The back of a welding positioner's frame is an open rectangle, and it has to be closed against racking.

- Sides: two cheek plates, inner faces 534 mm apart.
- Bottom: a cross tube with its top 100 mm above the floor, lying 323 to 383 mm behind the tilt axis.
- Top: a cross tube with its underside 633 mm above the floor, lying 298 to 338 mm behind the axis.

Off-centre work can load one cheek 3 kN more than the other, and on a floor with a dip your part passes that across as shear. It also carries a clamp for three motor and sensor leads, held by one M5 screw on the centre line, 250 mm above the floor. We build 200 machines a year, for indoor use.

A flat plate does this with one part and no bends: S235, 534 × 533 × 4 mm, laser-cut and welded along all four edges. Both tubes overlap between 323 and 338 mm behind the axis, but their corners are rounded to 5 mm, so the flats overlap only between 328 and 333 mm. The plate stands 328 to 332 mm behind the axis and lands on both flats.

Strength does not set the thickness. The shear is 3,000/(533 × 4) = 1.4 MPa, and a panel of this size buckles only near 9.3 × 190,000 × (4/533)² ≈ 100 MPa. The lead clamp does set it: 4 mm gives an M5 thread five full turns, so the screw needs no nut behind the plate.

The threaded hole is on the centre line, 116.5 mm below the plate's middle, which puts it 250 mm above the floor.

The model, in CadQuery:

```python
"""Rear web, drawn lying flat: x runs across the frame and y up, both from the plate's middle; z = 0 is its rear face."""

import cadquery as cq

SKID = 60
SKID_Y = 272
CHEEK_T = 10
CHEEK_TOP = 693
CHEEK_IN = SKID_Y - CHEEK_T / 2
CROSS_W = 60
CROSS_H = 40
WEB_T = 4
WEB_H = CHEEK_TOP - CROSS_W - SKID - CROSS_H
CLIP_Z = 230
CLIP_EYE = 20

WEB_TAPS = [(0, CLIP_Z + CLIP_EYE - SKID - CROSS_H - WEB_H / 2)]

web = (
    cq.Workplane("XY")
    .rect(2 * CHEEK_IN, WEB_H)
    .pushPoints(WEB_TAPS)
    .circle(5 / 2)
    .extrude(WEB_T)
)

result = web
```
